The winch of a slope mower hangs the whole machine on its rope, and this gear turns the drum: 240 N m rated, 325 N m when the relief valve opens. It meshes with a 17-tooth pinion (module 2, 20° pressure angle) on a centre distance of 85 mm, sits on a 29.97 mm seat between the drum's shoulder, the datum, and a spacer 18 mm away, and drives the drum through four 8 mm pins that stand 12 mm out of the shoulder on a 45 mm circle. It runs slowly in grease inside a guard that isn't watertight; 300 are needed each year.

The centre distance fixes the teeth: 2 × 85 / 2 = 85 in all, less the pinion's 17, leaves 68, a reduction of 4. The gear fills the 18 mm between shoulder and spacer, so it can't wander along the drum.

At 325 N m the tooth force is 325 / 0.068 = 4.8 kN. Over 18 mm of width at module 2, with a form factor of 0.43, the tooth's root sees about 310 MPa. Mild steel would yield, so the blank is 42CrMo4, quenched and tempered, with hobbed teeth. The flanks ask for more: 4.8 kN on a single pair of teeth presses them together with about 1480 MPa, and this steel bears some 1200 MPa unhardened, even for a short life. So the teeth must be induction-hardened to 50 to 55 HRC after hobbing, roots included, and the pinion's flanks need the same hardness. Each tooth is 0.15 mm thinner than half the pitch, which gives backlash for dirt and for play in the bearings.

Four holes of 8.2 mm slip over the drum's pins. If they share evenly, each pin carries 325 / (4 × 0.0225) = 3.6 kN, or 38 MPa on the hole's wall. There is no keyway to weaken the bore.

The model, in FreeCAD:

```python
"""Winch gear. Its face on the spacer is z = 0; the drum's shoulder lies at z = 18."""

import math

import FreeCAD as App
import Part
from FreeCAD import Vector

WINCH_MODULE = 2
WINCH_GEAR_TEETH = 68
WINCH_BACKLASH = 0.15


def polar(radius, angle, z=0):
    return Vector(radius * math.cos(math.radians(angle)), radius * math.sin(math.radians(angle)), z)


def circle_of(diameter, count, start=45, z=0):
    return [polar(diameter / 2, start + 360 / count * i, z) for i in range(count)]


def joined(rounds):
    """The face inside a row of corners and arcs, with straight lines between them."""
    edges = []
    for this, following in zip(rounds, rounds[1:] + rounds[:1]):
        if len(this) == 3:
            edges.append(Part.Arc(*this).toShape())
        if (this[-1] - following[0]).Length > 1e-6:
            edges.append(Part.LineSegment(this[-1], following[0]).toShape())
    return Part.Face(Part.Wire(edges))


def drill(shape, places, diameter, depth):
    """A hole at each place, straight down."""
    holes = [Part.makeCylinder(diameter / 2, depth + 1, place + Vector(0, 0, 1), Vector(0, 0, -1)) for place in places]
    return shape.cut(holes)


def gear_outline(module, teeth):
    """Involute spur gear, 20 degrees, with a tooth on +x."""
    pitch = module * teeth / 2
    pressure_angle = math.radians(20)
    base, root, tip = pitch * math.cos(pressure_angle), pitch - 1.25 * module, pitch + module

    def half_tooth(r):
        pressure = math.acos(min(base / r, 1))
        return math.degrees((math.pi * module - 2 * WINCH_BACKLASH) / 4 / pitch
                            + math.tan(pressure_angle) - pressure_angle - math.tan(pressure) + pressure)

    start = max(base, root)
    rounds = []
    for k in range(teeth):
        flanks = [[polar(r, 360 * k / teeth + hand * half_tooth(r)) for r in (start, (start + tip) / 2, tip)] for hand in (-1, 1)]
        feet = [[[polar(root, 360 * k / teeth + hand * half_tooth(start))]] if root < base else [] for hand in (-1, 1)]
        rounds += [*feet[0], flanks[0], flanks[1][::-1], *feet[1]]
    return joined(rounds)


GEAR_W = 18
GEAR_PINS = circle_of(45, 4, z=GEAR_W)

part = gear_outline(WINCH_MODULE, WINCH_GEAR_TEETH).extrude(Vector(0, 0, GEAR_W))
part = drill(part, [Vector(0, 0, GEAR_W)], 30, GEAR_W + 1)
part = drill(part, GEAR_PINS, 8.2, GEAR_W + 1)

result = part
Part.show(result)
```
